Left end plate of a robot's fold-down ball intake. Positions are forward/up in mm from its pivot, with the intake down.

- Pivot: a 12 mm bronze hub, pressed in.
- Air cylinder: a 10 mm pin at 44/55, 200 N. Its centre line lies 9.5 mm inside the plate's inner face.
- A 2 mm doubler on the inner face, round that pin, with 4 mm rivets at 70/64, 80/51, 65/41, 26/38 and 11/25.
- Two flanged bearings, 22.225 mm outside, at 198/112 and 261/7.
- Gearmotor on the inner face at 235/90: 22 mm pilot, two M4 screws on a 35 mm circle.
- M5 screw of a tie rod at 268/54.
- A 2 mm folded cover joins both end plates. Its outer corners are at 238/134, 281/79 and 288/22, and it is riveted on.
- The motor's leads cross from outside to inside near 180/46. Before that, a cable tie through a 6 mm hole at 94/74 holds them to the outer face.
- A bumper lies below: its top is 27 up from 32 to 82 forward, then rounds down to 115.
- Students handle it. Opponents hit it.
- One a year.

All the interfaces lie in one plane except the cover, so this is a flat plate with folded flanges. I use 3 mm 5052-H32, which folds at 4 mm radius without cracking and dents in a collision where a harder alloy might break.

Two flanges, 46 mm deep, follow the cover's upper and front faces and take its rivets in two rows. A third, 16 mm deep, stiffens the long top edge between pivot and cover.

The lower edge passes 3 mm above the bumper's top. A triangular window lets the leads through. Five rivet holes round the cylinder's pin take the doubler. 200 N on a 10 mm pin presses only 7 MPa into the plate, but the cylinder works 11 mm beside the plate's middle, and the doubler helps to carry the up to 2.2 N m that this adds.

The laser cuts the bearing seats and the hub's hole small, and they are reamed for a press fit. One motor screw and the tie rod's screw lie near bends that would pull their holes out of shape, so the tie rod's hole and both motor screws' holes are drilled after folding. Tumbling takes off the sharp edges.

The part in FreeCAD (millimetres):

```python
"""Left intake plate, with the intake down.

x points to the robot's left, y rearward, z up. The origin is the robot's, on the floor: the pivot is at y -382, z 154, and the plate's inner face at x 281.
Points of the side view are (y, z).
"""

import math
import FreeCAD as App
import Part
from FreeCAD import Vector

THIN = 2
THICK = 3
BEND_R = {THIN: 2, THICK: 4}
HEX_S = 9.525
HEX_L = 12.7
CLEAR = {4: 4.5, 5: 5.5, 6: 6.6}
RIVET_HOLE = {4: 4.1, 5: 5.1}
LARGE_PIN = 10
PIN_PLAY = 0.2
BEARING = {HEX_S: (22.225, 24.6, 14), HEX_L: (28.575, 31.1, 18.5)}
SEAT = {size: round(outer - 0.015, 3) for size, (outer, _, _) in BEARING.items()}
BELT_PITCH = 5
SMALL_TEETH, MIDDLE_TEETH, LARGE_TEETH = 14, 24, 30
GEARMOTOR_PILOT, GEARMOTOR_CIRCLE = 22, 35


def toward(start, angle, along, across=0):
    """The point so far along a line that leaves start at that angle, and so far to its left."""
    a = math.radians(angle)
    return (start[0] + along * math.cos(a) - across * math.sin(a), start[1] + along * math.sin(a) + across * math.cos(a))


def bearing_to(a, b):
    return math.degrees(math.atan2(b[1] - a[1], b[0] - a[0]))


def gearmotor_holes(centre, count=2):
    return [toward(centre, 360 * k / count, GEARMOTOR_CIRCLE / 2) for k in range(count)]


def belt_centres(belt, first, second):
    """Centre distance of two pulleys in a belt, from the three numbers of teeth."""
    free = (belt - (first + second) / 2) * BELT_PITCH
    return (free + math.sqrt(free ** 2 - 8 * ((first - second) * BELT_PITCH / math.tau) ** 2)) / 4


INTAKE_PIVOT, INTAKE_IN = (-382, 154), 281
GUARD_TOP, GUARD_NOSE, GUARD_LOW = (-620, 288), (-663, 233), (-670, 176)  # the cover's outer corners; its chin ends above the ball's way to the roller
BROW, CHIN = bearing_to(GUARD_TOP, GUARD_NOSE), bearing_to(GUARD_NOSE, GUARD_LOW)
INSET = THIN + THICK + BEND_R[THICK]  # from a cover's outer face to where its end plate's flange starts
CROSS_SHAFT = (-580, 266)
INTAKE_MOTOR_BELT = 40
INTAKE_ROLLER_BELT = 76
INTAKE_MOTOR = toward(CROSS_SHAFT, 211, belt_centres(INTAKE_MOTOR_BELT, LARGE_TEETH, SMALL_TEETH))
INTAKE_ROLLER = toward(CROSS_SHAFT, 239, belt_centres(INTAKE_ROLLER_BELT, LARGE_TEETH, MIDDLE_TEETH))  # meets a ball 40 deg above its middle
INTAKE_TIE, INTAKE_HUB_D = (-650, 208), 12
SPINE, SPINE_W, SPINE_TIE, SPINE_TIE_H = [(-455, 232), (-585, 297)], 16, 17, 20
DOUBLER_RIVETS = [(-452, 218), (-462, 205), (-447, 195), (-408, 192), (-393, 179)]
INTAKE_PIN = (-426, 209)


def outline(points):
    """A face on the plate's inner side, through corners (y, z) or (y, z, radius)."""
    corners, edges = [], []
    for k, (u, v, *radius) in enumerate(points):
        here = Vector(INTAKE_IN, u, v)
        back, ahead = ((Vector(INTAKE_IN, *points[j % len(points)][:2]) - here).normalize() for j in (k - 1, k + 1))
        if radius:
            r = radius[0]
            half = back.getAngle(ahead) / 2
            middle = (back + ahead).normalize()
            corners.append([here + back * (r / math.tan(half)), here + middle * (r / math.sin(half) - r), here + ahead * (r / math.tan(half))])
        else:
            corners.append([here])
    for corner, following in zip(corners, corners[1:] + corners[:1]):
        if len(corner) == 3:
            edges.append(Part.Arc(*corner).toShape())
        edges.append(Part.makeLine(corner[-1], following[0]))
    return Part.Face(Part.Wire(edges))


def make_flange(a, b, height):
    """A flange folded inward from the edge a-b of the plate, which lies left of that edge. Height is over the plate's outer face."""
    start, end = Vector(INTAKE_IN + THICK, *a), Vector(INTAKE_IN + THICK, *b)
    run = end - start
    out = Vector(run).normalize().cross(Vector(1, 0, 0))
    inner = BEND_R[THICK]
    reach = inner + THICK
    c = math.sqrt(0.5)

    def at(u, v):
        return start + out * u - Vector(v, 0, 0)

    section = Part.Wire([
        Part.Arc(at(0, 0), at(reach * c, reach - reach * c), at(reach, reach)).toShape(),
        Part.makeLine(at(reach, reach), at(reach, height)),
        Part.makeLine(at(reach, height), at(inner, height)),
        Part.makeLine(at(inner, height), at(inner, reach)),
        Part.Arc(at(inner, reach), at(inner * c, reach - inner * c), at(0, THICK)).toShape(),
        Part.makeLine(at(0, THICK), at(0, 0)),
    ])
    return Part.Face(section).extrude(run)


def circles(points, d):
    """Cutters for round holes through the plate."""
    return [Part.makeCylinder(d / 2, THICK, Vector(INTAKE_IN, *p), Vector(1, 0, 0)) for p in points]


def drills(seats, d, depth):
    """Cutters for holes that go down the z axes of the seats."""
    return [Part.makeCylinder(d / 2, depth, point, -z) for point, z in seats]


def on_line(x, start, angle, along, across=0, side=1):
    """A place beside a line of the side view, and its z, which points to the line's left (side 1) or right."""
    return Vector(x, *toward(start, angle, along, across)), Vector(0, *toward((0, 0), angle, 0, side))


def gearmotor_seat(centre, count=2):
    return circles([centre], GEARMOTOR_PILOT + 0.3) + circles(gearmotor_holes(centre, count), CLEAR[4])


GUARD_SEATS = ([on_line(x, GUARD_TOP, BROW, s, 0, -1) for x, s in ((246, 9), (246, 27), (246, 45), (269, 27), (269, 45))]
               + [on_line(x, GUARD_NOSE, CHIN, s, 0, -1) for x in (246, 269) for s in (17, 37)])
GUARD_HOLES = GUARD_SEATS + [on_line(269, GUARD_TOP, BROW, 9, 0, -1)]  # the added one stays empty

nose = math.dist(GUARD_TOP, GUARD_NOSE) - INSET * math.tan(math.radians(CHIN - BROW) / 2)
brow, chin = [toward(GUARD_TOP, BROW, s, INSET) for s in (1, 54, nose)], [toward(GUARD_NOSE, CHIN, s, INSET) for s in (8, 46, 100)]

web = outline([(-393, 143, 8), (-370, 143, 10), (-368, 170, 20), (-416, 220, 10), *SPINE, (-606, 286, 5), brow[0], brow[2], (*chin[2], 20), (-604, 134, 16), (-604, 166, 10),
               (-515, 170, 20), (-480, 184, 20), (-413, 184, 4), (-393, 162, 10)]).extrude(Vector(THICK, 0, 0))
openings = [outline([(-594, 180, 3), (-506, 187, 3), (-574, 220, 3)]).extrude(Vector(THICK, 0, 0))]
openings += circles([CROSS_SHAFT, INTAKE_ROLLER], SEAT[HEX_S])
openings += circles([INTAKE_PIVOT], INTAKE_HUB_D)
openings += circles([INTAKE_PIN], LARGE_PIN + PIN_PLAY)
openings += circles(DOUBLER_RIVETS, RIVET_HOLE[4])
openings += circles([INTAKE_TIE], CLEAR[5])
openings += circles([toward(SPINE[0], bearing_to(*SPINE), SPINE_TIE, SPINE_TIE_H - BEND_R[THICK] - THICK + 0.5)], 6)
openings += gearmotor_seat(INTAKE_MOTOR)
web = web.cut(openings)

flanges = [make_flange(*SPINE, SPINE_W)] + [make_flange(a, b, 46) for a, b, _ in (brow, chin)]
plate = web.fuse(flanges).removeSplitter()

result = plate.cut(drills(GUARD_HOLES, RIVET_HOLE[4], THIN + THICK + 1))
Part.show(result)
```
